- Fixed inside a wafer pod's door, it presses 25 wafers, 300 mm across, on to their rear stops as the door closes, and lets go as it leaves.
- Datum: the axis of a wafer as the robot sets it down; heights above the port's pins' feet. First wafer's underside at 44, pitch 10, thickness 0.775.
- Closing must slide each wafer 1.5 mm back. After that, latch and door may give up to 1.4 mm.
- Force per wafer: more than 0.63 N (0.128 kg at 0.5 g), at most 3.5 N for the latch's sake.
- Door recess: floor 158 ahead of the axis, 78 wide, heights 35 to 298.
- Five posts on that floor, on the centre line at heights 59.5, 109.5, 159.5, 219.5 and 269.5. Necks 4.1 across and 2.7 long, under beads 4.6 across.
- It touches wafers: no scratching, no particles, and charge must drain.
- Washed at 60 °C; traces of HF and chlorine; replaceable by hand.
- Make 30,000 a year.

Each wafer needs its own spring, because one stiff bar would press only on those that stand furthest forward. A single spine carries 25 pairs of fingers, injection moulded in conductive PEEK, which wears little against silicon and drains charge.

The fingers touch 33 mm each side of the middle, so the wafer is pushed straight back. On its stops the rim lies 144.8 mm ahead there, and the free finger stands at 142.0 mm. That gives 2.8 mm of preload, half of which remains if latch and door give 1.4 mm. I estimate at least 1.0 N a wafer then, to be tested.

A finger is about 1.3 mm thick and 30 mm long, so full preload strains it by 1.5 x 1.3 x 3.2/30² = 0.7%, and it springs back.

Each pad has a V 1.5 mm deep, 3.7 mm wide at its mouth, which guides the rim to a bottom as wide as the wafer is thick. The pad is crowned, to keep the contact small.

Holes in the spine, between finger pairs, snap over the posts. A 40 mm slit through each lets it open over the bead.

The part in FreeCAD (millimetres):

```python
"""Wafer cushion. The origin is on the wafer's axis as the robot sets it down, 166.5 above the feet of the port's pins; x points to the door, z up."""

import math

import FreeCAD as App
import Part
from FreeCAD import Vector

DOOR_Z = 166.5
WAFER_R, WAFER_T, SLOTS, PITCH, FIRST_WAFER = 150, 0.775, 25, 10, 44
STOP_X = -73
STOP_PLAY = 0.75
WAFERS = [FIRST_WAFER - DOOR_Z + k * PITCH for k in range(SLOTS)]
DOOR_T = 2.5
HUMP_X = 158
POST_D = 4
CUSHION_POSTS, CUSHION_PAD_Y, CUSHION_PRELOAD = (-107, -57, -7, 53, 103), 33, 2.8    # door, latch and stops give up to half of the preload
FINGER_W, FINGER_T, EYE_SLIT, PAD_CROWN, PAD_TURN = 5, 1.5, 40, 12, 15
SLIT_W = 1.2


def outline(corners):
    """A face through corners (u, v)."""
    points = [Vector(u, v, 0) for u, v in corners]
    return Part.Face(Part.makePolygon(points + points[:1]))


def both_sides(corners):
    """Corners of a half outline, followed by their mirror images in the first axis."""
    return corners + [(u, -v) for u, v in corners[::-1]]


def turned(*corners):
    """A solid of revolution about z through corners (radius, z)."""
    profile = outline(corners).rotated(Vector(0, 0, 0), Vector(1, 0, 0), 90)
    return profile.revolve(Vector(0, 0, 0), Vector(0, 0, 1), 360)


def slit(z):
    """A round-ended slit through the spine, upright and centred on height z."""
    x, r = HUMP_X - DOOR_T, SLIT_W / 2
    top, bottom = z + EYE_SLIT / 2 - r, z - EYE_SLIT / 2 + r
    wire = Part.Wire([
        Part.Arc(Vector(x, r, top), Vector(x, 0, top + r), Vector(x, -r, top)).toShape(),
        Part.LineSegment(Vector(x, -r, top), Vector(x, -r, bottom)).toShape(),
        Part.Arc(Vector(x, -r, bottom), Vector(x, 0, bottom - r), Vector(x, r, bottom)).toShape(),
        Part.LineSegment(Vector(x, r, bottom), Vector(x, r, top)).toShape(),
    ])
    return Part.Face(wire).extrude(Vector(DOOR_T, 0, 0))


CUSHION_X = math.sqrt(WAFER_R ** 2 - CUSHION_PAD_Y ** 2) + STOP_PLAY * WAFER_R / STOP_X - CUSHION_PRELOAD
FINGER = [(HUMP_X, 6), (CUSHION_X + 2.5, CUSHION_PAD_Y - 2), (CUSHION_X + 2.5, CUSHION_PAD_Y + 2)]    # its face toward the door


def make_cushion():
    """A spine with a pair of spring fingers for each wafer. Its slit eyes spring over the door's beaded posts."""
    # The V is crowned, and turned to face the wafer's rim
    pad = turned(*both_sides([(0, FINGER_W / 2), (PAD_CROWN + 1.5, FINGER_W / 2), (PAD_CROWN + 1.5, FINGER_W / 2 - 0.65), (PAD_CROWN, WAFER_T / 2)]))
    turn = math.radians(PAD_TURN)
    pad.translate(Vector(CUSHION_X + PAD_CROWN * math.cos(turn), CUSHION_PAD_Y + PAD_CROWN * math.sin(turn), 0))
    pad = pad.common(Part.makeBox(5, 4, FINGER_W, Vector(CUSHION_X - 3.5, CUSHION_PAD_Y - 2, -FINGER_W / 2)))

    arm = outline(FINGER + [(x - FINGER_T, y) for x, y in FINGER[::-1]])
    arm.translate(Vector(0, 0, -FINGER_W / 2))
    finger = arm.extrude(Vector(0, 0, FINGER_W)).fuse(pad).removeSplitter()
    pair = [finger, finger.mirror(Vector(0, 0, 0), Vector(0, 1, 0))]

    width, height = 2 * FINGER[0][1], SLOTS * PITCH + 6
    middle = (WAFERS[0] + WAFERS[-1]) / 2
    spine = Part.makeBox(DOOR_T, width, height, Vector(HUMP_X - DOOR_T, -width / 2, middle - height / 2))
    spine = spine.makeFillet(3, [e for e in spine.Edges if e.BoundBox.XLength > DOOR_T / 2])
    for z in CUSHION_POSTS:
        spine = spine.cut(Part.makeCylinder(POST_D / 2, DOOR_T, Vector(HUMP_X - DOOR_T, 0, z), Vector(1, 0, 0)))
        spine = spine.cut(slit(z))

    fingers = [f.translated(Vector(0, 0, z + WAFER_T / 2)) for z in WAFERS for f in pair]
    return spine.multiFuse(fingers).removeSplitter()


result = make_cushion()
Part.show(result)
```
